A play tray in front of a standing child needs a frame that slides up and down in two hollow legs, 606 mm apart, which lean forward by 14° and end in plastic liners of 35.5 mm bore, 137 mm behind the ankle axis and 676 mm above the floor. At mid-height the 700 × 412 × 8 mm tray's underside is at 1134 mm, on 3.5 mm spacers, held by four M5 screws at ±303 mm, 240 mm ahead of the axis, and at ±170 mm, 584 mm ahead; a 25.4 mm cross tube for a chest support is welded in 335 mm ahead. The frame moves 100 mm either way, is clamped by M8 studs pressing on it, carries 150 N at the tray's front edge and another 150 N on the chest support, 229 mm ahead of the axis, besides about 10 kg of its own, and 60 are built a year. At the bottom of its travel the 8 mm heads of the glides in its ends meet a rivet 546 mm down each leg.

One continuous tube makes both slides and the tray's support, without a weld at the corners where hands rest. It is 34.9 × 2 mm, which fits the liners with 0.6 mm of play, and has four bends of 55 mm radius: 76° from leg to side, 90° at the front.

With the tray raised, the front edge is 771 mm ahead of the leg's mouth. 150 N there make 116 N m, the chest support's 150 N, 390 mm ahead of the mouth, add 59, and the frame's own weight about 50 more. Shared by two legs of 1611 mm³ each, that is about 70 MPa, so mild steel S235 is enough; it also bends easily and takes the cross tube's weld.

The legs reach 435 mm into the outer tubes at mid-height and still 335 mm at the top, which keeps the tray steady. Four 7 mm holes take rivet nuts for the tray. Two 4 mm holes vent the cross tube, and the lower ends are drilled for pinned glides.

The model, in CadQuery:

```python
"""Tray bow."""

from math import cos, radians, sin
import cadquery as cq

INCH = 25.4
SLIDE_D = 1.375 * INCH  # what slides in them
SLIDE_WALL = 2
VENT_D = 4  # closed tubes breathe and drain here in welding and coating
SLIDE_BEND = 55
HALF = 303
AXIS_Z = 208
LEAN = 14
LEG_BACK = 246
LEG_RIVET = -125
RIVET_BULB = 6
GLIDE_HEAD = 8
PLUG_PIN_D, PLUG_PIN_AT = 3, 10  # spring pins through tube and plug
TRAY_BOW_Z, TRAY_BOW_FRONT = 1113, -584
TRAY_TRAVEL = (-100, 100)
TRAY_SCREWS = [(s * x, y) for s in (1, -1) for x, y in ((HALF, -240), (170, TRAY_BOW_FRONT))]
CROSS_Y = -335
LEGS = cq.Plane((0, 0, AXIS_Z), (1, 0, 0), (0, -sin(radians(LEAN)), cos(radians(LEAN))))


def point(frame, *place):
    return frame.toWorldCoords(place)


def up_leg(back, z):
    """How far up a leg or upright the height z lies."""
    return (z - AXIS_Z - back * sin(radians(LEAN))) / cos(radians(LEAN))


def bent(points, radius, d, bore):
    path = cq.Wire.makePolygon(points).fillet(radius)
    section = cq.Plane(points[0], normal=points[1] - points[0])
    return cq.Workplane(section).circle(d / 2).circle(bore / 2).sweep(path)


def both(points):
    """A path for one side, continued in mirror image."""
    return [*points, *(cq.Vector(-p.x, p.y, p.z) for p in points[::-1])]


def tube_end_at(rivet, travel):
    """At the bottom of its travel the glide meets the rivet."""
    return rivet + RIVET_BULB / 2 - travel[0] + GLIDE_HEAD


BOW_FROM = tube_end_at(LEG_RIVET, TRAY_TRAVEL)
BOW_CORNER = point(LEGS, HALF, LEG_BACK, up_leg(LEG_BACK, TRAY_BOW_Z))
BOW_PATH = both([point(LEGS, HALF, LEG_BACK, BOW_FROM), BOW_CORNER, cq.Vector(HALF, TRAY_BOW_FRONT, TRAY_BOW_Z)])
RIVET_NUT_D = 7


def make_tray_bow():
    bow = bent(BOW_PATH, SLIDE_BEND, SLIDE_D, SLIDE_D - 2 * SLIDE_WALL)

    # rivet nuts in the top wall
    rivet_nuts = (
        cq.Workplane("XY", origin=(0, 0, TRAY_BOW_Z + SLIDE_D / 2))
        .pushPoints(TRAY_SCREWS)
        .circle(RIVET_NUT_D / 2)
        .extrude(-SLIDE_D / 4)
    )
    # vents in the inner walls only
    vents = (
        cq.Workplane("YZ", origin=(0, CROSS_Y, TRAY_BOW_Z))
        .circle(VENT_D / 2)
        .extrude(HALF - SLIDE_D / 4, both=True)
    )
    # plug pins right through both tube ends
    pins = (
        cq.Workplane("YZ", origin=point(LEGS, 0, LEG_BACK, BOW_FROM + PLUG_PIN_AT))
        .circle(PLUG_PIN_D / 2)
        .extrude(HALF + SLIDE_D, both=True)
    )
    return bow.cut(rivet_nuts).cut(vents).cut(pins)


result = make_tray_bow()
```
